- Front cover of a mobile robot's upper body, 50 a year, indoors. It carries no load but may be bumped.
- Datum: middle plane for x, distance ahead of the drive axle, floor for z.
- Base cover below: ends at z = 382, with its nose 483 ahead. Corner shells start at x = ±171.5. They have a top at z = 523, an edge radius of 24, and a face that leans back 12 over its height.
- Top cover: 3 thick, flush at z = 523, front edge 443.5 ahead.
- Steel end stop: x = ±90, front face 451 ahead, rising through the shell's top.
- Brackets: M5 at x = ±48, z = 407, faces 471 ahead. They stand on a plate with its top at z = 390 and its front edge 475 ahead.
- Optical sensor: 44 x 26, centred at z = 423, its front 466 ahead. It must see out.
- A 4 mm camera lead comes down in front of the end stop.

A leaning face, a rounded top edge, a ledge and a sensor window meet in one cover, and only 50 are needed a year. Printing in PA12 powder makes them in one piece without a tool. It is then painted.

The wall is 4 mm. The ends at x = ±171 lie about where the flat of the nose meets the corner bends. A ledge 3 mm below the top carries the top cover flush.

The top is notched round the end stop with 0.5 mm of play, so the stop doesn't rub on the plastic. A small bay in the notch passes the camera lead.

Two pads reach 12 mm in from the nose to the brackets. Their recesses sink the M5 heads.

The sensor's window is a funnel. It narrows inward to 42 x 24 mm, 1 mm in front of the sensor, so the view opens outward. Three embossed rings mark the face.

The model, in build123d:

```python
"""Front shell."""

from functools import cache
from math import sqrt
from build123d import *

HALF_WIDTH, NOSE, TAIL = 330, 483, 499
NOSE_HALF, NOSE_CUT = 189, 102  # half the flat of the nose; how far back its corners are cut
TAIL_CUT = 158
SIDE_R, END_R = 85, 50
SKIN_Z = (58, 382)
SHELL = (387, 523, -1, -13)
SHELL_TOP = SHELL[1]
SHELL_R = 24
WALL = 4
SPLIT = 0.5
FRONT_HALF = 171
COVER_T = 3
COVER_Y = (-444, 363)
COVER_INSET = 26
SHELL_SCREW_Z, SHELL_SCREW_X, SHELL_SEAT, BRACKET_IN = 407, 48, 6, 12
EMBLEM_D, EMBLEM_PITCH, EMBLEM_Z = 54, 80, 471
WINDOW, WINDOW_Z = (50, 32), 423
STOP_HALF = 90
STOP_Y = -451
CAMERA_LEAD_Z = 470
LINK = (44, 26, 15)
THICK_T = 8
MODULE_TOP = SKIN_Z[1] + THICK_T
CLEAR = {3: 3.4, 4: 4.5, 5: 5.5, 6: 6.6, 8: 9}
CUT, KEEP = Mode.SUBTRACT, Mode.INTERSECT
AXES = {"x": Vector(1, 0, 0), "y": Vector(0, 1, 0), "z": Vector(0, 0, 1)}
FAR = 1000


def across(axis, at):
    return {"x": Plane.YZ.offset(at), "y": Plane.XZ.offset(-at), "z": Plane.XY.offset(at)}[axis]


def outline(corners):
    """A sketch through corners (u, v) or (u, v, radius)."""
    with BuildSketch() as sketch:
        Polygon(*[corner[:2] for corner in corners], align=None)
        for u, v, radius in (corner for corner in corners if len(corner) == 3 and corner[2]):
            fillet(sketch.vertices().sort_by_distance((u, v, 0))[0], radius)
    return sketch.sketch


def rect(u0, u1, v0, v1, radius=0):
    return [(u0, v0, radius), (u1, v0, radius), (u1, v1, radius), (u0, v1, radius)]


def centred(size, at=(0, 0), radius=0):
    return rect(at[0] - size[0] / 2, at[0] + size[0] / 2, at[1] - size[1] / 2, at[1] + size[1] / 2, radius)


def flipped(points):
    return [(-point[0], *point[1:]) for point in points]


def symmetric(half):
    """A whole outline from its half at positive u."""
    return [*half, *flipped(half[::-1])]


def prism(axis, start, end, shape, mode=Mode.ADD):
    """Extrudes a sketch, or an outline's corners, along an axis from start to end."""
    sketch = outline(shape) if isinstance(shape, list) else shape
    extrude(across(axis, start) * sketch, abs(end - start), dir=AXES[axis] * (1 if end > start else -1), mode=mode)


def turned(profile, mode=Mode.ADD):
    """Revolves corners (radius, z) about z."""
    revolve(Plane.XZ * outline(profile), Axis.Z, mode=mode)


def sink(places, profile):
    """Cuts a turned hollow (radius, z) at each place."""
    with BuildPart() as cutter:
        turned(profile)
    add([place * cutter.part for place in places], mode=CUT)


CORNER = Vector(HALF_WIDTH - NOSE_HALF, NOSE_CUT).normalized()  # along the left front corner
CORNER_OUT = Vector(CORNER.Y, -CORNER.X)


def lean(band):
    return (band[3] - band[2]) / (band[1] - band[0])


def stands_out(band, z):
    return band[2] + lean(band) * (z - band[0])


def nose_face(band, x, z):
    return Plane((x, -NOSE - stands_out(band, z), z), x_dir=(1, 0, 0), z_dir=(0, -1, -lean(band)))


def corner_face(band, along, z):
    origin = Vector(NOSE_HALF, -NOSE, z) + CORNER * along + CORNER_OUT * stands_out(band, z)
    return Plane(origin, x_dir=CORNER, z_dir=CORNER_OUT - AXES["z"] * lean(band))


def left_corners(inset=0, out=0):
    """The left half of the outline from nose to tail, with its radii."""
    reach = CORNER_OUT.dot(Vector(NOSE_HALF, -NOSE)) + out - inset
    front, side, back = inset - NOSE - out, HALF_WIDTH - inset, TAIL - inset
    diagonal = HALF_WIDTH + TAIL - TAIL_CUT - inset * sqrt(2)
    return [((reach - CORNER_OUT.Y * front) / CORNER_OUT.X, front, END_R - inset), (side, (reach - CORNER_OUT.X * side) / CORNER_OUT.Y, SIDE_R - inset),
            (side, diagonal - side, SIDE_R - inset), (diagonal - back, back, END_R - inset)]


@cache
def hull(band, inset=0, edge=0):
    """The body between two heights, less inset all round; edge rounds its top."""
    side, (rear, tail) = HALF_WIDTH - inset, left_corners(inset)[2:]
    with BuildPart() as body:
        prism("z", band[0], band[1] - (inset if edge else 0), symmetric([(side, -FAR), rear[:2], tail[:2]]))
        corner = corner_face(band, 0, band[0]).offset(-inset)
        other = Plane((-corner.origin.X, corner.origin.Y, corner.origin.Z), z_dir=(-corner.z_dir.X, corner.z_dir.Y, corner.z_dir.Z))
        for face in (nose_face(band, 0, band[0]).offset(-inset), corner, other):
            split(bisect_by=face, keep=Keep.BOTTOM)
        upright = [e for e in body.edges() if e.bounding_box().size.Z > 1]
        fillet([e for e in upright if abs(e.center().X) > side - 1], SIDE_R - inset)
        fillet([e for e in body.edges() if any((e.center() - u.center()).length < 1e-3 for u in upright)], END_R - inset)
        if edge:
            fillet(body.faces().sort_by(Axis.Z)[-1].edges(), edge - inset)
    return body.part


def cover_outline(grow=0):
    """The opening in the shell's top."""
    nose, side, rear, _ = left_corners(COVER_INSET - grow, SHELL[3])
    front, back = COVER_Y[0] - grow, COVER_Y[1] + grow
    return symmetric([(nose[0] + (front - nose[1]) * CORNER.X / CORNER.Y, front, 24 + grow), (*side[:2], 59 + grow), (*rear[:2], 12 + grow),
                      (rear[0] + rear[1] - back, back, 12 + grow)])


def upright_face(origin, out):
    return Plane((*origin, SHELL_SCREW_Z), x_dir=AXES["z"].cross(Vector(out)), z_dir=out).location


FRONT_FIXINGS = [upright_face((x, -NOSE), (0, -1, 0)) for x in (-SHELL_SCREW_X, SHELL_SCREW_X)]


@cache
def shell_ring():
    with BuildPart() as shell:
        add(hull(SHELL, 0, SHELL_R))
        add(hull(SHELL, WALL, SHELL_R), mode=CUT)
        prism("z", SHELL_TOP - 2 * WALL, SHELL_TOP - COVER_T, cover_outline(4))  # ledge for the top cover
        prism("z", SHELL_TOP - COVER_T, FAR, cover_outline(), CUT)
        prism("z", 0, FAR, cover_outline(-8), CUT)
    return shell.part


def fixing_pads(places):
    """Pads that meet the brackets, each with a recess for its screw."""
    with BuildPart() as pad:
        prism("z", -BRACKET_IN, 0, rect(-14, 14, MODULE_TOP + 1 - SHELL_SCREW_Z, 14))
    add([(place * pad.part) & hull(SHELL, 1, SHELL_R) for place in places])
    sink(places, [(0, 5), (7, 5), (7, -SHELL_SEAT), (CLEAR[5] / 2, -SHELL_SEAT), (CLEAR[5] / 2, -BRACKET_IN), (0, -BRACKET_IN)])


def camera_lead_way():
    return rect(-5, 5, STOP_Y - 8, STOP_Y)


face = nose_face(SHELL, 0, EMBLEM_Z)
with BuildPart() as shell:
    add(shell_ring())
    prism("z", 0, FAR, rect(-FRONT_HALF, FRONT_HALF, -FAR, 0), KEEP)
    prism("z", 0, FAR, rect(-STOP_HALF - SPLIT, STOP_HALF + SPLIT, STOP_Y - SPLIT, 0), CUT)
    prism("z", CAMERA_LEAD_Z, FAR, camera_lead_way(), CUT)
    fixing_pads(FRONT_FIXINGS)
    inner = STOP_Y - LINK[2] - 1
    prism("y", inner - 9, inner, centred((WINDOW[0] + 6, WINDOW[1] + 6), (0, WINDOW_Z), 6))
    loft([across("y", -NOSE) * outline(centred((WINDOW[0] + 2, WINDOW[1] + 2), (0, WINDOW_Z), 5)),
          across("y", inner) * outline(centred((WINDOW[0] - 8, WINDOW[1] - 8), (0, WINDOW_Z), 3))], mode=CUT)
    with BuildSketch(face):  # three embossed rings, the last with a triangle
        with GridLocations(EMBLEM_PITCH, 1, 3, 1):
            Circle(EMBLEM_D / 2)
            Circle(EMBLEM_D / 2 - 2, mode=CUT)
        with Locations((EMBLEM_PITCH, 0)):
            RegularPolygon(EMBLEM_D / 2 + 3, 3, rotation=90)
            RegularPolygon(EMBLEM_D / 2 - 1, 3, rotation=90, mode=CUT)
    extrude(amount=1)

result = shell.part
```
